The rear cover of a delivery robot is a formed ABS skin, 3 mm thick, with no bosses of its own. This part joins its lower left side to the floor pan, so that the cover can be taken off. Coordinates: x to the left, y rearward from the axle, z from the ground.

- The skin's outside passes through (x, y) = (117, 270) and (165, 249) at z = 61, and through (120, 272) and (170, 253) at z = 90.
- Pan: 3 mm sheet, upper face at z = 43, reached from below. Its two 5.5 mm screw holes for this part are at (x, y) = (112, 228) and (138, 224). Air slots end at y = 193.
- Keep clear of a frame plate whose inner face is at x = 154, as far back as y = 221, and of a panel above z = 113.
- Load: the robot backs into something with 130 N at z = 110. Half of it comes here.
- Removed for service a few times a year; 100 a year.

One face has to match a curved skin and the other has to be flat, which suits a PA12 print and would be slow to mill.

The curved pad is 56 mm wide and 40 high, and nearly 4 mm thick. It is glued inside the skin with a 0.15 mm gap, and its area spreads the push over the thin ABS. It grows out of a foot 52 mm wide and 13 thick that stands on the pan. The foot starts at y = 212, behind the air slots, and stays 4 mm off the frame plate.

A push of 65 N, 67 mm above the pan, tips the foot about its front edge with 4.4 N m. Two screws about 14 mm behind that edge hold it with some 160 N each. They go into M5 inserts melted into 6 mm holes from below, since a thread in the nylon itself would wear with each removal.

The part in FreeCAD (millimetres):

```python
"""Left tail block."""

import FreeCAD as App
import Part
from FreeCAD import Vector

AXLE_Z = 200
WALL, BOND = 3, 0.15  # formed wall, glue line
STATIONS, STATIONS_WIDTH = (0, 70, 135, 190, 236, 268, 284), 285
FLANK = ((0, 13), (2, 62))  # the flank runs on from the edge: (outward, toward the axle)
BODY_NET = (
    (286, (-393, 176), (-390, 176), (-376, 174), (-349, 170), (-306, 166), (-257, 162), (-231, 160)),
    (285, (-391, 202), (-388, 201), (-374, 199), (-347, 195), (-303, 188), (-255, 183), (-230, 181)),
    (284, (-388, 229), (-385, 228), (-370, 227), (-344, 224), (-300, 216), (-252, 208), (-229, 206)),
    (283, (-364, 255), (-362, 255), (-350, 256), (-325, 256), (-284, 252), (-243, 247), (-223, 246)),
    (281, (-309, 292), (-307, 291), (-299, 290), (-270, 291), (-235, 292), (-212, 293), (-206, 294)),
    (280, (-237, 327), (-236, 326), (-232, 323), (-204, 329), (-178, 337), (-174, 341), (-175, 341)),
    (279, (-158, 356), (-158, 355), (-156, 352), (-138, 366), (-124, 381), (-129, 385), (-132, 384)),
    (278, (-73, 385), (-73, 385), (-72, 385), (-66, 402), (-64, 417), (-70, 418), (-73, 415)),
    (276, (15, 404), (15, 404), (15, 408), (13, 427), (9, 437), (4, 432), (1, 428)),
    (276, (104, 405), (104, 406), (103, 410), (95, 424), (86, 430), (81, 422), (79, 415)),
    (277, (185, 379), (185, 379), (183, 380), (170, 386), (156, 388), (152, 381), (150, 374)),
    (278, (250, 317), (249, 317), (244, 317), (230, 316), (213, 314), (204, 309), (201, 305)),
    (279, (279, 245), (277, 245), (271, 246), (256, 246), (237, 245), (222, 243), (216, 241)),
    (282, (287, 183), (286, 183), (279, 183), (264, 181), (244, 180), (225, 178), (218, 178)),
    (264, (285, 120), (283, 120), (275, 120), (257, 120), (232, 120), (207, 120), (198, 120)),
    (250, (285, 60), (282, 60), (273, 60), (252, 60), (222, 60), (190, 60), (174, 60)),
    (232, (278, 6), (274, 6), (263, 6), (238, 6), (200, 6), (160, 6), (138, 6)),
)
TAIL_ROWS = (12, 16)
FLOOR_Z = 40
FLOOR_T = 3
FLOOR_TOP = FLOOR_Z + FLOOR_T
TAIL_SCREWS, TAIL_BLOCK = ((112, 228), (138, 224)), ((98, 212), (150, 212), (150, 300), (98, 300))
BLOCK_FOOT, BLOCK_WALL = 13, 4


def faired(points, t):
    """The point at t on the cubic B-spline of these control points."""
    i = max(0, min(int(t), len(points) - 2))
    s, b, c = t - i, points[i], points[i + 1]
    a = points[i - 1] if i else [2 * p - q for p, q in zip(b, c)]
    d = points[i + 2] if i + 2 < len(points) else [2 * q - p for p, q in zip(b, c)]
    weights = ((1 - s) ** 3, 3 * s**3 - 6 * s**2 + 4, 1 + 3 * s + 3 * s**2 - 3 * s**3, s**3)
    return [sum(w * v for w, v in zip(weights, values)) / 6 for values in zip(a, b, c, d)]


def net_columns(net):
    rows = []
    for width, *spots in net:
        half = [Vector(x * width / STATIONS_WIDTH, y, z) for x, (y, z) in zip(STATIONS, spots)]
        edge = half[-1]
        inward = Vector(0, -edge.y, min(AXLE_Z - edge.z, 0)).normalize()
        half += [Vector(width + out, edge.y, edge.z) + inward * run for out, run in FLANK]
        rows.append([(-p.x, p.y, p.z) for p in half[:0:-1]] + [(p.x, p.y, p.z) for p in half])
    return list(zip(*rows))


def skin(net, depth, rows, across=8):
    """The skin between two rows of a net, so many stations to each side, at a depth under the outside."""
    grid, step = [], 0.01
    columns = net_columns(net)
    for i in range(round((rows[1] - rows[0]) * 4) + 1):
        lines = [[faired(column, rows[0] + i / 4 + d) for column in columns] for d in (0, -step, step)]
        grid.append([])
        for j in range(round(across * 8) + 1):
            u = 8 - across + j / 4
            here = Vector(*faired(lines[0], u))
            left = Vector(*faired(lines[0], u - step))
            right = Vector(*faired(lines[0], u + step))
            behind = Vector(*faired(lines[1], u))
            ahead = Vector(*faired(lines[2], u))
            normal = (right - left).cross(ahead - behind).normalize()
            grid[-1].append(here - normal * depth)
    surface = Part.BSplineSurface()
    surface.approximate(grid, 3, 3, 2, 0.03, ParamType="ChordLength")
    return surface.toShape()


def inside(net, depth, rows, across=8):
    """The space inside the skin at a depth, toward the middle of the body."""
    return skin(net, depth, rows, across).extrude(Vector(0, -150, 0))


def cover_block(net, rows, across, pad, foot, screws, lift=0):
    """A pad that is bonded inside a cover, on a foot with two inserts, `lift` above the base pan."""
    sole, low = FLOOR_TOP + lift, FLOOR_TOP + 3

    (x0, top), (x1, _) = pad
    block = Part.makeBox(x1 - x0, 100, top - low, Vector(x0, 200, low))
    block = block.common(inside(net, WALL + BOND, rows, across))
    block = block.cut(inside(net, WALL + BLOCK_WALL, rows, across))

    (fx0, fy0), (fx1, fy1) = foot[0], foot[2]
    slab = Part.makeBox(fx1 - fx0, fy1 - fy0, BLOCK_FOOT, Vector(fx0, fy0, sole))
    corners = [e for e in slab.Edges if e.BoundBox.ZLength > BLOCK_FOOT / 2]
    slab = slab.makeFillet(6, corners)
    slab = slab.common(inside(net, WALL + 2, rows, across))

    block = block.fuse(slab).removeSplitter()
    for x, y in screws:
        block = block.cut(Part.makeCylinder(3, 10.5, Vector(x, y, sole)))
    return block


result = cover_block(BODY_NET, TAIL_ROWS, 3.5, ((96, 86), (152, 86)), TAIL_BLOCK, TAIL_SCREWS)
Part.show(result)
```
